A bought plate sprocket has to drive a 65 mm axle, and it needs a hub between them. The datum is the face of the hub that the sprocket rests against.

The sprocket is 9.1 mm thick, bored 88, with four 9 mm holes on a 108 mm circle for M8 x 20 screws put in from its free side. The axle is 64.95 mm across and carries a key 18 x 11 x 50, sunk 7 deep, which lies from 4 mm on the sprocket's side of the datum to 46 mm behind it. A guard wall stands 55 mm behind the datum.

Peak torque is 358 N m in either direction, when the motor's 8 N m brake closes at speed (8 x 28.32 in the gearbox x 30 / 19 in the chain drive). The motor itself gives up to 234 N m, with frequent reversals. The hub must not creep along the axle. 40 a year.

Reversing torque calls for a key and a well-centred sprocket. The hub is C45, turned with its spigot and its 65 mm bore in one set-up, so the teeth run true to the axle.

The spigot is 87.95 across and 8 long, shorter than the sprocket is thick, so the screws clamp the plate against the flange and not on the spigot. The flange is 128 across and 14 thick. The M8 x 20 screws reach 10.9 mm into it.

At the key, 358 N m makes 358 / 0.0325 = 11.0 kN. Over the 32 mm straight part of the key, standing 4 mm proud, that is 86 MPa, under a third of C45's yield strength.

The boss is 96 across and ends 50 mm behind the datum, 5 mm short of the guard, so it covers the whole key. Two M8 set screws at right angles, one on the key and one on the axle, stop it creeping.

The part in build123d (millimetres):

```python
"""Sprocket hub. The plate sprocket sits on the spigot, against the flange at z = 0."""

import math
from build123d import *

BODY_D = 65
DRIVE_KEY = (18, 11, 50, 7, 4.4)
HUB_SPIGOT, HUB_FLANGE, HUB_BOSS, HUB_PCD, SPIGOT_PLAY = (88, 8), (128, 14), (96, 50), 108, 0.05  # diameter, and reach from the sprocket's face
LOW = (Align.CENTER, Align.CENTER, Align.MIN)
X, Y, Z = Vector(1, 0, 0), Vector(0, 1, 0), Vector(0, 0, 1)


def at(origin, z_dir=Z, x_dir=None):
    """A place whose z axis points along z_dir."""
    return Plane(origin=origin, z_dir=z_dir, x_dir=x_dir or (Y if abs(Vector(z_dir).X) > 0.5 else X)).location


def corners(sketch, *points):
    """The sketch's vertices at these points."""
    return [v for v in sketch.vertices() if any(math.hypot(v.X - x, v.Y - y) < 0.01 for x, y in points)]


def hub_keyway(bore, key, length):
    with BuildPart() as slot:
        Box(bore / 2 + key[4], key[0], length, align=(Align.MIN, Align.CENTER, Align.CENTER))
    return slot.part


HUB_SET_Z = (HUB_FLANGE[1] + HUB_BOSS[1]) / 2

bore, spigot, flange, boss = BODY_D / 2, (HUB_SPIGOT[0] - SPIGOT_PLAY) / 2, HUB_FLANGE[0] / 2, HUB_BOSS[0] / 2
nose, back, end = -HUB_SPIGOT[1], HUB_FLANGE[1], HUB_BOSS[1]
with BuildPart() as hub:
    with BuildSketch(Plane.XZ) as section:
        Polygon((bore, nose), (spigot, nose), (spigot, 0), (flange, 0), (flange, back), (boss, back), (boss, end), (bore, end), align=None)
        chamfer(corners(section, (bore, nose), (spigot, nose), (flange, 0), (boss, end), (bore, end)), 1)
    revolve(axis=Axis.Z)
    add(hub_keyway(BODY_D, DRIVE_KEY, 2 * end), mode=Mode.SUBTRACT)
    with PolarLocations(HUB_PCD / 2, 4, 45):
        Hole(4)  # M8
    with Locations(*[at(Z * HUB_SET_Z, way) for way in (X, Y)]):
        Cylinder(4, 2 * boss, align=LOW, mode=Mode.SUBTRACT)  # M8

result = hub.part
```
